Four guides keep the lifting rods of a transport robot upright; you have one of them. It stands on a 4 mm steel plate, whose top face at the rod's axis is your datum.

The rod is 20 mm, ground and chromed, and slides 50 mm up and down in dry plain bearings of 20 × 23 × 20 mm. The plate has a 21 mm hole for it and four 4.5 mm holes on a 25 mm square, reached from below. A plastic cover surrounds the guide with a 36 mm square opening, corners R5. With the deck down, the rod's flange comes to 69 mm above the datum.

Starts and stops push each rod sideways with up to 150 N, 131 mm above the datum. Laser scanners look past the guides, so keep them slim. They are in plain sight, and hands will touch them. 1,600 a year.

The side push decides the length of the guide. I make it 41 mm high, with one 20 mm bearing at each end, so their middles lie 21 mm apart. The push acts 100 mm above the upper bearing's middle. That bearing then takes 150 × 121 / 21 = 864 N, or 2.2 MPa on its 20 × 20 mm, which is light for a dry bearing. The post ends 28 mm below the lowered flange.

I mill it from aluminium 6061-T6 and paint it, with the bore kept bare. A 35 mm square with R5 corners fits the cover's opening with 0.5 mm all round and leaves 6 mm of wall beside the 23 mm bore. The bore has a lead-in at both ends for pressing the bearings. The outer edge of the top face has a 1 mm chamfer all round, because hands will touch it and a plain milled edge could cut them.

Four M4 threads, 10 mm deep, open downward. The tilting moment of 20 Nm pulls about 330 N on each of the two loaded screws.

The model, in build123d:

```python
"""Post."""

from build123d import *

PITCH = {3: 0.5, 4: 0.7, 5: 0.8, 6: 1.0, 8: 1.25}
TAP_DRILL = {3: 2.5, 4: 3.3, 5: 4.2, 6: 5.0, 8: 6.8}
LEAD_IN = 0.4
FRAME_TOP = 235
POST_W = 35
POST_R = 5
POST_TOP = 276
POST_EDGE = 1  # chamfer round the top face, where hands touch it
POST_BORE = 23
POST_SCREW = 12.5
POST_TAP = 10
UP = (0, 0, 1)
DOWN = (0, 0, -1)
HANGING = (Align.CENTER, Align.CENTER, Align.MAX)


def grid(x, y, at=(0, 0)):
    return [(at[0] + i * x, at[1] + j * y) for j in (-1, 1) for i in (1, -1)]


def facing(point, way):
    """A place whose z points along way."""
    return Location(Plane(origin=point, z_dir=way))


def level(points, z, way=UP):
    return [facing((x, y, z), way) for x, y in points]


def bore(places, d, depth, lead_in=0):
    """Holes into the piece in hand, against each place's z."""
    with Locations(*places):
        Cylinder(d / 2, depth, align=HANGING, mode=Mode.SUBTRACT)
        if lead_in:
            Cone(d / 2, d / 2 + lead_in, lead_in, align=HANGING, mode=Mode.SUBTRACT)


def tap(places, size, depth):
    """Blind tapped holes, drilled three pitches deeper."""
    bore(places, size, depth)
    bore(places, TAP_DRILL[size], depth + 3 * PITCH[size])


with BuildPart() as post:
    with BuildSketch():
        RectangleRounded(POST_W, POST_W, POST_R)
    extrude(amount=POST_TOP - FRAME_TOP)
    chamfer(post.edges().group_by(Axis.Z)[-1], POST_EDGE)
    bore(level([(0, 0)], POST_TOP - FRAME_TOP) + level([(0, 0)], 0, DOWN), POST_BORE, POST_TOP - FRAME_TOP, LEAD_IN)
    tap(level(grid(POST_SCREW, POST_SCREW), 0, DOWN), 4, POST_TAP)

result = post.part
```
